A toy robot's forearm fires a soft dart with a spring-driven plunger, and we need the tube that guides it. All positions are along the tube's axis, from the elbow.

The plunger is 8.8 mm thick and lies at 25.7 to 48 when cocked. It flies 20 mm forward and can be pushed 1.5 mm further back. A fin on one side, 4.6 mm wide, reaches 8.3 mm from the axis. Behind the plunger sits a spring of 8 mm, 8 mm long when cocked, pressing with 5 N.

The forearm has a wall at 16.0 to bear against, and a rib at 21.5 to 22.7 with a hole of 12.2 mm. A sliding catch surrounds the tube at 28.8 to 31.3 and leaves 6.5 mm from the axis. In front, the claw's socket is 12.9 mm wide from 64.5 and has its shoulder at 68.

Loading must be possible from one end only. 100,000 a year, used dry and indoors.

Loading from one end suggests a tube with a closed breech: spring and plunger drop in from the front, and the claw then shuts them in. It also lets a single straight core form the inside, so the tube is one ABS moulding without a seam for the plunger to cross.

The tube runs from 16.1 to 68. Its breech is 1.6 mm thick and seats the spring at 17.7, which leaves exactly the 8 mm that the cocked spring takes.

A core this long needs taper. The bore is 9.2 mm at the breech and 10.2 at the front; the plunger is closest guided where it is cocked, and runs looser toward the front. The outside follows with a 1.3 mm wall, from 11.8 to 12.8 mm, so it passes the catch and enters the claw's socket, where it is cemented.

The fin's slot is 5 mm wide at its closed end. It starts at 24.2, which gives the extra 1.5 mm, and is open in front so that the fin can enter.

The model, in FreeCAD:

```python
"""Barrel. Its breech is shut and seats the spring. Spring and plunger drop in from the front, where the slot for the fin is open, and the claw base keeps them in."""

import math
import FreeCAD as App
import Part
from FreeCAD import Vector

MID_WALL = 1.6
DEEP_DRAFT = 0.6
PLAY = 0.2
BARREL = (16.1, 68)
BARREL_BORE = 9.2
BARREL_WALL = 1.3
PLUNGER = (25.7, 48)
FIN = (8.3, 4.6)
LAUNCH_SEAT = BARREL[0] + MID_WALL
COCKING_ROOM = 1.5


def turned(profile):
    """A solid of revolution about z, from its corners (radius, z)."""
    corners = [Vector(r, 0, z) for r, z in profile]
    face = Part.Face(Part.makePolygon(corners + corners[:1]))
    return face.revolve(Vector(0, 0, 0), Vector(0, 0, 1), 360)


BARREL_R = BARREL_BORE / 2 + BARREL_WALL + 0.5

(y0, y1), r = BARREL, BARREL_BORE / 2
barrel = turned([(0, y0), (r + BARREL_WALL, y0), (BARREL_R, y1), (r + 0.5, y1), (r, LAUNCH_SEAT), (0, LAUNCH_SEAT)])

# The slot for the fin widens toward the front
z0, z1 = PLUNGER[0] - COCKING_ROOM, y1 + 1
near = FIN[1] / 2 + PLAY
far = near + (z1 - z0) * math.tan(math.radians(DEEP_DRAFT))
slot = Part.Face(Part.makePolygon([
    Vector(-10, -near, z0),
    Vector(-10, near, z0),
    Vector(-10, far, z1),
    Vector(-10, -far, z1),
    Vector(-10, -near, z0),
])).extrude(Vector(8, 0, 0))

result = barrel.cut(slot)
Part.show(result)
```
